Sound leaves an erhu's box at the rear. The opening there needs a screen that lets it out, keeps fingers and objects away from the inside and looks finished.

- The box's rear end has a six-sided recess, 67 mm across flats and 5 mm deep. Its ledge surrounds an opening 62 mm across flats.
- The screen should lie inside the end of the box, so that it isn't knocked when the instrument is put down.
- At least a third of the opening should stay free.
- No load but handling; dry and humid rooms.
- Yearly need: 3,000.

Narrow bars in solid wood would break across the grain, so I use 3 mm plywood, whose crossed plies hold in both directions. A laser cuts the whole pattern in one pass without tooling, and oil finishes it.

The outline is 66.2 mm across flats, which leaves 0.4 mm of play all round and laps the ledge by 2.1 mm for glue. At 3 mm thick it sits 2 mm below the end of the box.

Nineteen hexagonal cells, 9 mm across flats on a 12 mm pitch, free 1,333 of the opening's 3,329 mm², or 40 %. The bars between them are 3 mm, as wide as the sheet is thick. The outermost cells end 2.5 mm inside the ledge, so none of them is blocked and glue stays out of sight.

CAD program (CadQuery, mm):

```python
"""Window."""

from math import cos, radians, tan
import cadquery as cq

TAN30 = tan(radians(30))
COS30 = cos(radians(30))
REBATE_R = 33.5
WINDOW, WINDOW_PLAY, CELL_PITCH, CELL_BAR = 3, 0.4, 12, 3  # honeycomb lattice

window = (
    cq.Workplane("XY")
    .polygon(6, 2 * (REBATE_R - WINDOW_PLAY) / COS30)
    .polygon(6, (CELL_PITCH - CELL_BAR) / COS30)
    .extrude(WINDOW)
)
for radius, start in ((CELL_PITCH, 30), (2 * CELL_PITCH, 30), (CELL_PITCH / TAN30, 0)):
    cells = (
        cq.Workplane("XY")
        .polarArray(radius, start, 360, 6, rotate=False)
        .polygon(6, (CELL_PITCH - CELL_BAR) / COS30)
        .extrude(WINDOW)
    )
    window = window.cut(cells)

result = window
```
